Two contacts on the curved rear wall of a robot vacuum take charging current from its dock. One part should serve both sides. Angles are from the rear centre line, about the robot's axis.

- The seat is a sunk band of 171.1 mm radius, 8.2 mm high and just under 0.4 mm deep. It starts at 4.1 degrees and runs on past 40.
- A slot 2.2 mm wide and 8.4 high passes through the 1.6 mm wall, 12.7 mm from the centre line. A wire is soldered on inside.
- The dock's spring leaves are 8 mm wide. Their centres are 63 mm apart, which is 10.6 degrees to each side.
- The robot may park up to 5 degrees askew. One strip must never touch both leaves.
- Current is 1.6 A at 24 V. The leaves rub at every docking, in a damp household.
- 120,000 pieces a year.

Heading error sets the length. The leaf's centre wanders from 5.6 to 15.6 degrees, so the strip runs from 4.6 to 16.6: 36 mm along the curve. The leaves' facing edges are 63 - 8 = 55 mm apart, so no strip can bridge them.

I stamp it from 0.4 mm brass and plate it with nickel against rubbing and damp. Its section of 8 x 0.4 mm has under 1 milliohm over the length, which is nothing at 1.6 A. It is glued into the band. On 0.05 mm of glue it stands about 0.08 mm proud of the wall, so the leaf meets metal first.

At the inner end the full width turns inward round a 0.8 mm radius, twice the thickness, and runs on 5 mm. That tab passes the slot and leaves about 4 mm inside for the solder. The part is symmetrical about its mid-height, so turned over it fits the other side.

The model, in CadQuery:

```python
"""Charging strip. Bent round the robot's rear wall, with a solder tab at its inner end. z = 0 is its middle.
The origin is on the robot's axis, and +y points at the arc's inner end, 4.6 degrees from the rear centre line."""

import math
import cadquery as cq

STRIP_H = 8
STRIP_T = 0.4
STRIP_SEAT_R = 171.1
STRIP_ARC = (4.6, 16.6)
STRIP_BEND, STRIP_TAB = 0.8, 5


def polar(r, angle, y=0):
    """The point at radius r round (0, y), at an angle from +y towards +x."""
    a = math.radians(angle)
    return r * math.sin(a), y + r * math.cos(a)


a0, a1 = STRIP_ARC
r0, r1, bend = STRIP_SEAT_R + 0.05, STRIP_SEAT_R + 0.05 + STRIP_T, STRIP_BEND
sweep = a1 - a0
bend_y = r0 - bend  # centre of the bend, and top of the straight tab

result = (
    cq.Workplane("XY", origin=(0, 0, -STRIP_H / 2))
    .moveTo(-bend - STRIP_T, bend_y - STRIP_TAB)
    .lineTo(-bend, bend_y - STRIP_TAB)
    .lineTo(-bend, bend_y)
    .threePointArc(polar(bend, -45, bend_y), (0, r0))
    .threePointArc(polar(r0, sweep / 2), polar(r0, sweep))
    .lineTo(*polar(r1, sweep))
    .threePointArc(polar(r1, sweep / 2), (0, r1))
    .threePointArc(polar(bend + STRIP_T, -45, bend_y), (-bend - STRIP_T, bend_y))
    .close()
    .extrude(STRIP_H)
)
```
